This gear drives a rack that moves a sealed piston 35 mm and back. Distances run along the motor shaft from the gearbox's face.

- Shaft: 6 mm, ends at 21 mm, with a flat (5.5 mm across) from 9 mm to the end. A boss around it ends at 6 mm.
- Rack: module 1, 20°, stainless steel, just over 10 mm wide, centred at 20 mm; its pitch line passes 10 mm from the shaft's axis. On that line its gaps are 0.1 mm wider than half a pitch, which gives the backlash.
- Outer support: a sintered bush, 6 mm bore, from 35 to 41 mm.

The piston needs 65 N. The motor gives 1 N m rated, and 1.4 N m at its current limit, at 10 rpm in both directions. The gear must come off for service. Greased, up to 50 °C; 300 a year.

A pitch line 10 mm out at module 1 means 20 teeth. The stroke is then 200° of turn, and 1 N m gives 100 N against the 65 N needed. At the current limit the tooth carries 140 N; over a 10 mm face that is 140 / (10 × 0.32) = 44 MPa of bending, which brass takes easily. Brass also runs well on a stainless rack and hobs fast.

Hub, teeth and journal are one piece, so the bush supports the same axis as the shaft. The part starts 1 mm clear of the boss. Its 16 mm hub is smaller than the 17.5 mm root circle, which lets the hob run out over it. An M4 set screw, 4.5 mm from the end, lands on the shaft's flat and can be released.

The bore is 6.02 mm and 15.5 mm deep, so the shaft does not bottom. Beyond the teeth a 5.97 mm journal passes right through the bush.

CAD program (FreeCAD, mm):

```python
"""Pinion. z = 0 is the hub's end, 7 mm from the gearbox's face; +z points away from the gearbox."""

import math
import FreeCAD as App
import Part
from FreeCAD import Vector


def polar(radius, angle):
    return Vector(radius * math.cos(math.radians(angle)), radius * math.sin(math.radians(angle)), 0)


EDGE = 0.3  # broken edge and lead-in
MODULE = 1
PINION_TEETH = 20
PITCH_R = MODULE * PINION_TEETH / 2
MOTOR_SHAFT = 6
PINION_HUB = 16
PINION_HUB_L = 8
PINION_FACE = 10
PINION_L = 34.5
PINION_BORE_L = 15.5
SET_SCREW_AT = 4.5
PINION_BORE = MOTOR_SHAFT + 0.02
JOURNAL_D = 5.97


def section(points):
    """Half section of a turned piece, as (radius, z)."""
    corners = [Vector(r, 0, z) for r, z in points]
    return Part.Face(Part.makePolygon(corners + corners[:1]))


PINION_TIP, PINION_BACK = PITCH_R + MODULE, PINION_HUB_L + PINION_FACE
PINION = [(0, 0), (PINION_HUB / 2 - EDGE, 0), (PINION_HUB / 2, EDGE), (PINION_HUB / 2, PINION_HUB_L), (PINION_TIP, PINION_HUB_L), (PINION_TIP, PINION_BACK), (JOURNAL_D / 2, PINION_BACK),
          (JOURNAL_D / 2, PINION_L - 0.5), (JOURNAL_D / 2 - 0.5, PINION_L), (0, PINION_L)]


def pinion_gap():
    """One involute tooth space, on +x."""
    base, root = PITCH_R * math.cos(math.radians(20)), PITCH_R - 1.25 * MODULE
    involute = lambda r: math.degrees(math.sqrt((r / base) ** 2 - 1) - math.acos(base / r))
    half = 90 / PINION_TEETH - involute(PITCH_R)
    radii = [base + (PINION_TIP + 0.2 - base) * (k / 5) ** 1.5 for k in range(6)]
    points = [[polar(r, side * (half + involute(r))) for r in radii] for side in (-1, 1)]
    flanks = []
    for flank_points in points:
        curve = Part.BSplineCurve()
        curve.interpolate(flank_points)
        flanks.append(curve.toShape())
    tip = Part.makeLine(points[0][-1], points[1][-1])
    bottom = Part.makePolygon([points[1][0], polar(root, half), polar(root, -half), points[0][0]])
    return Part.Face(Part.Wire([flanks[0], tip, flanks[1]] + bottom.Edges))


pinion = section(PINION).revolve(Vector(0, 0, 0), Vector(0, 0, 1), 360)

gap = pinion_gap().translated(Vector(0, 0, PINION_HUB_L)).extrude(Vector(0, 0, PINION_FACE))
pinion = pinion.cut([gap.rotated(Vector(0, 0, 0), Vector(0, 0, 1), (k + 0.5) * 360 / PINION_TEETH)
                     for k in range(PINION_TEETH)])

pinion = pinion.cut(Part.makeCylinder(PINION_BORE / 2, PINION_BORE_L))
pinion = pinion.cut(Part.makeCone(PINION_BORE / 2 + EDGE, PINION_BORE / 2, EDGE))
pinion = pinion.cut(Part.makeCylinder(2, PINION_HUB, Vector(0, 0, SET_SCREW_AT), Vector(-1, 0, 0)))

result = pinion.removeSplitter()
Part.show(result)
```
